When a wafer cassette turns upside down in its rotor, two of these, each in a plastic sleeve, keep the wafers in their slots. 300 a year.

Heights are from the back plate's rear face, positions from the rotor axis.
- Foot: a 5.97 mm reamed hole through the 6.4 mm plate, opened to 8 mm at the rear, at (±29, −47.5).
- Front: the underside of a ring at 164.6 mm, covering radii from 86 to 101.6 mm. The cassette comes in through the ring, beneath this part, so the way to the ring is outward, along −y.
- It must be straight past the last wafer, at 135.2 mm.
- The sleeve is 8 mm outside, weighs 0.05 g/mm and is pushed on warm from the front end.
- At 3,000 rpm each gram pulls outward with 5.5 N, and the wafers add 27 N. No yielding; 100,000 runs.
- Deionised water, acid traces, 80 °C.

The foot decides the bar. With its sleeve and the wafers' push, a 6 mm rod carries 1.7 N/mm at full speed. Fixed at the plate and propped at the ring, it sees 1.7 × 155² / 8 = 5,100 N mm, or 240 MPa. Cold-drawn 316L yields at 310 MPa. A 5 mm rod would reach 320 MPa.

Weld heat at the plate's front face would soften the bar to about 170 MPa, so the foot relies on a press fit: ground h6 bar in the 5.97 mm hole. It stops 0.5 mm inside the rear face, where a plug weld closes the hole.

At the front the rod bends outward by 90 degrees, out of the cassette's way. The 18 mm radius is wide enough for the warm sleeve to be pushed round, and it leaves the rod straight up to 143.6 mm, 8 mm past the last wafer. The arm reaches 48 mm from the foot's axis. That puts 14 mm of it under the ring, with the tip inside the rim. Both ends are chamfered 0.5 mm.

The part in FreeCAD (millimetres):

```python
"""Retaining rod, drawn about its foot's axis, with z = 0 at the plate's rear face; +x here is the rotor's -y."""

import FreeCAD as App
import Part
from FreeCAD import Vector

LENGTH = 171
DISC_T = 6.4
RING_Z = LENGTH - DISC_T
ROD_D = 6  # cold-drawn and ground bar, h6; it yields at 310 MPa or more
ROD_CHAMFER = 0.5
PLUG_DEPTH = 0.5
ARM_Z = RING_Z - ROD_D / 2  # the arms touch the ring, with no weld metal between
RETAINER_BEND_R, RETAINER_REACH = 18, 48
bend_r = RETAINER_BEND_R
reach = RETAINER_REACH

bend_z = ARM_Z - bend_r

# Upright, bend and arm
upright = Part.makeCylinder(ROD_D / 2, bend_z - PLUG_DEPTH, Vector(0, 0, PLUG_DEPTH))
section = Part.Face(Part.Wire(Part.makeCircle(ROD_D / 2, Vector(0, 0, bend_z))))
bend = section.revolve(Vector(bend_r, 0, bend_z), Vector(0, 1, 0), 90)
arm = Part.makeCylinder(ROD_D / 2, reach - bend_r, Vector(bend_r, 0, ARM_Z), Vector(1, 0, 0))
rod = upright.multiFuse([bend, arm]).removeSplitter()

# Chamfer both ends
end_edges = [
    e for e in rod.Edges
    if abs(e.CenterOfMass.z - PLUG_DEPTH) < 0.01 or abs(e.CenterOfMass.x - reach) < 0.01
]
result = rod.makeChamfer(ROD_CHAMFER, end_edges)
Part.show(result)
```
